A vacuum gripper has to hang on a robot's tool face and come off again with one hexagon key. This part stays on the robot. Heights are below the tool face, angles from its pin, anticlockwise as seen from above.

1. Tool face to ISO 9409-1-50-4-M6: Ø31.5 recess 6.2 mm deep, four M6 threads 8.5 mm deep on Ø50 at 45° and so on, a Ø6 pin on the same circle at 0° that stands out 6 mm, rim Ø63.
2. Gripper: a cup with a Ø63 bore goes over the part, its floor at 13 mm. Three radial M5 set screws at 70°, 180° and 290°, 5.5 mm down, end at radius 28 mm. A Ø8 key stands up from the floor to 6 mm, at radius 31.7 mm and 100°.
3. The gripper must be mountable in three positions, a quarter turn apart.
4. Load: 5 kg hanging, and 42 N m of twist in a brake stop.
5. 2,000 a year.

This is a disc with a spigot, so it is turned from 6061-T6, drilled and milled, and anodised against wear from repeated mounting.

At Ø62.92 it slides into the cup, and its 13 mm height puts the cup's floor against its underside. A spigot 5 mm high centres it in the tool face. The four M6 heads are sunk 8 mm deep, which leaves 5 mm of metal under them and keeps the underside clear.

The set screws enter drilled seats with a cone at the bottom, so the gripper hangs on metal and not on friction. An open 8.2 mm notch takes the key and brings the screws in line with their seats.

For the quarter turns there are three pin holes, at −90°, 0° and 90°. A fourth at 180° would break into a screw seat. The pin takes 42 N m / 25 mm = 1.7 kN, or about 47 MPa on the hole's wall. A Ø27.5 bore saves weight and leaves 2 mm of wall in the spigot.

The model, in CadQuery:

```python
"""Adapter."""

import math
import cadquery as cq

CLEAR = {2: 2.4, 2.5: 2.9, 3: 3.4, 4: 4.5, 5: 5.5, 6: 6.6, 8: 8.5}
TOOL_RIM_R = 31.5
TOOL_PILOT_R = 15.75
TOOL_BOLT_R = 25
ADAPTER, ADAPTER_SPIGOT, ADAPTER_BORE_R, ADAPTER_HEAD, ADAPTER_FLAT = 13, 5, 13.75, 8, 31
KEY_ANGLE = 100
KEY_R = 31.7
NOTCH = 8.2
COLLAR_DEEP = 18
LOCK_Z = -10.5
LOCK_DEEP = 3
LOCK_ANGLES = (70, 180, 290)


def tan(angle):
    return math.tan(math.radians(angle))


def polar(r, angle, *z):
    return (r * math.cos(math.radians(angle)), r * math.sin(math.radians(angle)), *z)


def drill_point(plane, d, depth):
    """A short hole along the plane's x that ends in the drill's 118 degree cone."""
    return (
        plane.polyline([(0, 0), (0, d / 2), (d / 2 * tan(31) - depth, d / 2), (-depth, 0)])
        .close()
        .revolve(360, (0, 0, 0), (1, 0, 0))
    )


LOCK_HOLE, LOCK_POINT = 5.1, LOCK_DEEP + 1.9 * tan(31)  # the screw's tip seats in the drill's cone


def adapter_section():
    """z = 0 on the tool face; spigot and holes to ISO 9409-1-50-4-M6."""
    r, spigot = TOOL_RIM_R - 0.04, TOOL_PILOT_R - 0.03
    return (
        cq.Workplane("XZ")
        .polyline([
            (ADAPTER_BORE_R + 0.4, -ADAPTER),
            (r - 0.5, -ADAPTER),
            (r, -ADAPTER + 0.5),
            (r, -0.3),
            (r - 0.3, 0),
            (spigot, 0),
            (spigot, ADAPTER_SPIGOT - 0.5),
            (spigot - 0.5, ADAPTER_SPIGOT),
            (ADAPTER_BORE_R + 0.4, ADAPTER_SPIGOT),
            (ADAPTER_BORE_R, ADAPTER_SPIGOT - 0.4),
            (ADAPTER_BORE_R, -ADAPTER + 0.4),
        ])
        .close()
    )


underside = cq.Workplane(cq.Plane(origin=(0, 0, -ADAPTER), xDir=(1, 0, 0), normal=(0, 0, -1)))
piece = (
    adapter_section()
    .revolve(360, (0, 0, 0), (0, 1, 0))
    .copyWorkplane(underside)
    .polarArray(TOOL_BOLT_R, 45, 360, 4)
    .cboreHole(CLEAR[6], 10.5, ADAPTER_HEAD, ADAPTER)
    .copyWorkplane(underside)
    .polarArray(TOOL_BOLT_R, -90, 180, 3)
    .hole(6.1, ADAPTER)
)

# the gripper hangs on three screws that enter here
lock_origin = (ADAPTER_FLAT, 0, LOCK_Z + COLLAR_DEEP - ADAPTER)
flat = cq.Workplane("YZ", origin=lock_origin).rect(20, 40).extrude(3)
lock = flat.union(drill_point(cq.Workplane("XY", origin=lock_origin), LOCK_HOLE, LOCK_POINT))
for angle in LOCK_ANGLES:
    piece = piece.cut(lock.rotate((0, 0, 0), (0, 0, 1), angle))

# the cup's key sets the screws within 0.15 of their holes
notch = cq.Workplane("XY").pushPoints([polar(KEY_R, KEY_ANGLE)]).circle(NOTCH / 2).extrude(-ADAPTER)

result = piece.cut(notch)
```
